This block ends the blade beam of a hand shear on the left and guides it up and down in the housing. Stroke 114.3 mm; 300 a year.

Datum: the link pin's axis with the beam at its lowest, where it meets the housing's outer face.

- Link pin: M16, screwed in from outside. The link pulls down with about 2,050 N, 41 mm outside the face.
- Guides: bronze gibs in front and behind, faces 40.04 apart, from 0 to 20 inward and from 64 below to 201 above. Keep at least 120 mm engaged. The rear gib's inner edge must limit lengthwise float to 0.5.
- Beam plate: ends 60 inward, from 37 below to 93 above, 15 thick. Its blade seat is milled once the beam is joined; a 40 mm cutter runs out 18 mm past the plate's end.
- Gas spring lug: on the rear, from 81 above upward.
- Slot floor: 74 below. A strap crosses the slot 2 mm outside the face.

The beam is lowered in from above.

Guide faces, pin thread and blade seat must agree with one another, so the block is sawn from S355, welded to the beam and machined together with it.

It is 155 mm high, 60 mm along the beam and 40 mm across the ways, which leaves 0.02 mm of play a side. With the beam fully up, about 127 mm still runs between the gibs. Inward of the ways a heel stands out 8 mm to the rear. Its edge passes the rear gib's edge at 0.5 mm and so locates the beam lengthwise; its rear face takes the spring lug.

The blade seat's cutter runs out in a pocket in the front, open at the foot, with one 20 mm corner at the top. The pocket ends more than 20 mm short of the ways, so the running faces stay whole. The M16 thread is 24 mm deep from the outer face and doesn't break into the pocket.

Chamfers of 3 mm at the foot lead the block into the gibs from above. One at the top outer edge leads it past the strap.

The model, in build123d:

```python
"""Left slider. The origin is the foot of the outer face, 43.75 under the link pin's axis; x runs inward and y to the rear."""

from math import cos, radians, sin, sqrt, tan
from build123d import *

TABLE_Z = 900
CUT_Y = -15
RAKE = 3
SHAFT_Z = 690
CUTTER_R = 20  # the face mill for which the seats of the welded bed and beam leave room
POST_IN = 1060
POST_T = 20
POST_OUT = POST_IN + POST_T
END_FLOAT = 0.5  # of shaft, beam and links, each way
BLADE_L, BLADE_H, BLADE_T = 2030, 60, 10
BLADE_BEVEL, BLADE_GAP, OVERLAP, REBATE = 5, 0.08, 2, 3
BLADE_SEAT = BLADE_H - (BLADE_T - REBATE) * tan(radians(BLADE_BEVEL))  # from the edge to the shoulder
EDGE_Z = TABLE_Z - OVERLAP - BLADE_L / 2 * tan(radians(RAKE))  # the upper edge at mid length
BEAM_FRONT = CUT_Y + BLADE_GAP + BLADE_T - REBATE
SEAT_RUN = BLADE_L / 2 + 2  # how far the centre of the seat's cutter goes each way
SLIDER_IN, SLIDER_W, SLIDER_HEEL, SLIDER_Z = 1020, 40, 8, 795
SLIDER_TOP = {-1: 950, 1: 1050}
SLIDER_LEAD = 3  # chamfers that lead into the gibs and past the strap
GIB_W = POST_T
THROW = 72
CRANK_ANGLE = 28
PIN_THREAD = 16
PIN_TAP = 24
LINK_L = 215


def wrist_height(angle):
    """Height of the wrist pins with the cranks so many degrees ahead of bottom dead centre."""
    return SHAFT_Z - THROW * cos(radians(angle)) + sqrt(LINK_L**2 - (THROW * sin(radians(angle))) ** 2)


WRIST_Z = wrist_height(CRANK_ANGLE)
PITCH = {6: 1, 8: 1.25, 10: 1.5, 12: 1.75, 16: 2}
TAP_DRILL = {6: 5, 8: 6.8, 10: 8.5, 12: 10.2, 16: 14}


def span(u0, u1, v0, v1):
    """The corners of a rectangle, anticlockwise."""
    (u0, u1), (v0, v1) = sorted((u0, u1)), sorted((v0, v1))
    return [(u0, v0), (u1, v0), (u1, v1), (u0, v1)]


def facing(at, way):
    """A place whose z axis points that way."""
    return Plane(origin=at, x_dir=(0, 1, 0) if way[0] else (1, 0, 0), z_dir=way).location


def drill_point(d):
    return d / 2 / tan(radians(59))


def core_depth(d, depth):
    """To the tip of the tap drill, which runs three pitches past a blind thread."""
    return depth + 3 * PITCH[d] + drill_point(TAP_DRILL[d])


def blind_thread(d, depth):
    """The room of a tapped hole, down from z = 0."""
    core, tip = TAP_DRILL[d] / 2, core_depth(d, depth)
    with BuildPart() as hole:
        with BuildSketch(Plane.XZ):
            Polygon((0, 0), (0, -tip), (core, drill_point(2 * core) - tip), (core, -depth), (d / 2, -depth), (d / 2, 0), align=None)
        revolve(axis=Axis.Z)
    return hole.part


SEAT_SWEEP = span(-SEAT_RUN - CUTTER_R, SEAT_RUN + CUTTER_R, -CUTTER_R, BLADE_SEAT)


def seat_sweep():
    """What the cutter clears for the upper blade, along the edge and up from it. It runs out in both sliders."""
    with BuildSketch() as outline:
        Polygon(*SEAT_SWEEP, align=None)
        fillet(outline.vertices(), CUTTER_R)
    return outline.sketch


def seat_floor(side):
    """The floor of the upper blade's seat, in a slider's coordinates."""
    origin = (-side * POST_OUT, BEAM_FRONT + REBATE, EDGE_Z - SLIDER_Z)
    return Plane(origin, x_dir=(cos(radians(RAKE)), 0, sin(radians(RAKE))), z_dir=(0, -1, 0))


side = -1

half, inner, heel = SLIDER_W / 2, SLIDER_IN - POST_OUT, -GIB_W - END_FLOAT
section = [(inner, -half), (0, -half), (0, half), (heel, half), (heel, half + SLIDER_HEEL), (inner, half + SLIDER_HEEL)]
with BuildPart() as block:
    with BuildSketch():
        Polygon(*[(side * x, y) for x, y in section[::side]], align=None)
    extrude(amount=SLIDER_TOP[side] - SLIDER_Z)
    foot, *_, top = block.edges().group_by(Axis.Z)
    chamfer([*foot.filter_by(Axis.X).sort_by(Axis.Y)[:2], top.sort_by(Axis.X)[::side][-1]], SLIDER_LEAD)
    extrude(seat_floor(side) * seat_sweep(), amount=SLIDER_W, mode=Mode.SUBTRACT)
    with Locations(facing((0, 0, WRIST_Z - SLIDER_Z), (side, 0, 0))):
        add(blind_thread(PIN_THREAD, PIN_TAP), mode=Mode.SUBTRACT)

result = block.part
```
